The upper end of a robot's main arm is a fork: two steel cheeks, 150 mm apart inside and 180 deep, run from the closed end of a box tube to the elbow pin. Between tube and pin the fork is open, and it collects dust and scraps of sack. Close it, and tie the cheeks together there.

Datum is the elbow's axis. The tube's end face lies 222 mm from it, toward the arm's foot. The next arm turns on the pin between the cheeks. Its flat underside stays 62 mm from the axis and tilts up to 47 degrees either way from square to our arm. Keep at least 10 mm clear of it. The arm is mild steel and painted. One for each robot, 60 a year.

A flat cover would have to sit low. If it were put about 110 mm from the elbow, its corners, 90 mm off centre, would be struck: at 47 degrees they lie only 110 x 0.68 - 90 x 0.73 = 9 mm along the other arm's square line, and its underside is at 62.

So the cover is a roof. Two slopes rise about 104 mm from the edges of the tube to a rounded ridge in the middle. The ridge has a 10 mm outside radius, with its centre about 125 mm from the elbow. At full tilt that leaves 125 x 0.68 - 10 - 62 = 13 mm.

It is one strip of 4 mm S235, laser-cut and bent once, 150 mm wide so that it fits between the cheeks and can be welded to both. The inside bend radius is 6 mm.

The part in CadQuery (millimetres):

```python
"""Gable.

x runs along the arm from the pivot at its foot, so the elbow's axis is at x = 1200, y = 0; z runs from one cheek's inside to the other's.
"""

from math import atan2, cos, sin
import cadquery as cq

ARM_DEPTH = 180
ARM_WIDTH = 150
ARM_WALL = 4
LID_T = 3
FRONT_TUBE = (152, 975)
GABLE_H, GABLE_BEND = 110, 6

SLOPE = atan2(ARM_DEPTH / 2, GABLE_H)
GABLE_FOOT = FRONT_TUBE[1] + LID_T + ARM_WALL * sin(SLOPE)
GABLE_TOP = GABLE_FOOT + GABLE_H
GABLE_LINE = [(GABLE_FOOT, -ARM_DEPTH / 2), (GABLE_TOP, 0), (GABLE_FOOT, ARM_DEPTH / 2)]

# the sheet's inside, from the +y end back to the -y end
INSIDE_X = GABLE_FOOT - ARM_WALL * sin(SLOPE)
INSIDE_Y = ARM_DEPTH / 2 - ARM_WALL * cos(SLOPE)
INSIDE_TOP = GABLE_TOP - ARM_WALL / sin(SLOPE)
INSIDE_LINE = [(INSIDE_X, INSIDE_Y), (INSIDE_TOP, 0), (INSIDE_X, -INSIDE_Y)]

# closes the front arm's fork up to the forearm
plate = (
    cq.Workplane("XY")
    .polyline(GABLE_LINE + INSIDE_LINE)
    .close()
    .extrude(ARM_WIDTH)
)
# the bend, inside and outside
plate = plate.edges(cq.selectors.NearestToPointSelector((INSIDE_TOP, 0, ARM_WIDTH / 2))).fillet(GABLE_BEND)
plate = plate.edges(cq.selectors.NearestToPointSelector((GABLE_TOP, 0, ARM_WIDTH / 2))).fillet(GABLE_BEND + ARM_WALL)

result = plate
```
